Two inductive sensors on a pallet-wrapping robot each watch the rim of a turning steel cam. This part holds the sensor. One design must serve both places, 600 pieces a year.

- The sensors have an M12 x 1 barrel, 50 mm long, and a lock nut 17 mm across flats. They lie level and point at the cam.
- Each part stands on a flat steel plate, 10 mm thick in one place and 8 mm in the other.
- Measured up from that plate, one cam's rim runs from 6 to 14 mm and the other's from 3.5 to 15.5 mm. The sensor should look at the middle of the rim, within 2 mm.
- The gap to the cam is set at assembly, to a few tenths of a millimetre, and must then hold against vibration.
- The sensor weighs 40 g. Paint and dry indoor air.

The rims' middles are 10 and 9.5 mm above their plates. The lock nut measures 19.6 mm over its corners, so it needs 9.8 mm below the axis to turn. I put the axis at 11 mm, which frees the nut and stays within 2 mm of both middles.

The tab is a flat piece of 4 mm S235, 24 mm wide and 23 mm tall, laser-cut and welded upright on its plate. The seam runs only along the side that faces the cam: the lock nut sits on the other side, and its corners pass 1.2 mm above the plate, lower than a seam is high. The upper corners are rounded by 6 mm. There are no bends and no screws of its own to come loose.

The hole is tapped M12 x 1. Turning the sensor moves it 1 mm a turn, so a tenth of a turn sets a tenth of a millimetre, and the lock nut then holds it. Four millimetres give four turns of thread, enough for 40 g. The thread is cut after welding, so that heat can't distort it. Then the tab is powder-coated with its plate, with a plug in the thread, because powder on so fine a thread would keep the sensor out.

The part in build123d (millimetres):

```python
"""Sensor tab. The origin is on the sensor's axis and x points up: the plate's upper face is at x = -11. The lock nut sits on the face z = 0, the cam is on the -z side."""

from build123d import *

TOP_Z = 588
FRAME_T = 8
OVER_TOP = TOP_Z + FRAME_T
END_T = 4
SENSOR_Z = 607


def rectangle(u0, u1, v0, v1, radius=0, mode=Mode.ADD):
    with Locations(((u0 + u1) / 2, (v0 + v1) / 2)):
        if radius:
            RectangleRounded(abs(u1 - u0), abs(v1 - v0), radius, mode=mode)
        else:
            Rectangle(abs(u1 - u0), abs(v1 - v0), mode=mode)


def holes(d, points):
    with Locations(*points):
        Circle(d / 2, mode=Mode.SUBTRACT)


height = SENSOR_Z - OVER_TOP
thread = 12

with BuildPart() as tab:
    with BuildSketch() as outline:
        rectangle(-height, thread, -thread, thread)
        fillet(outline.vertices().group_by(Axis.X)[-1], 6)
        holes(thread, [(0, 0)])
    extrude(amount=-END_T)

result = tab.part
```
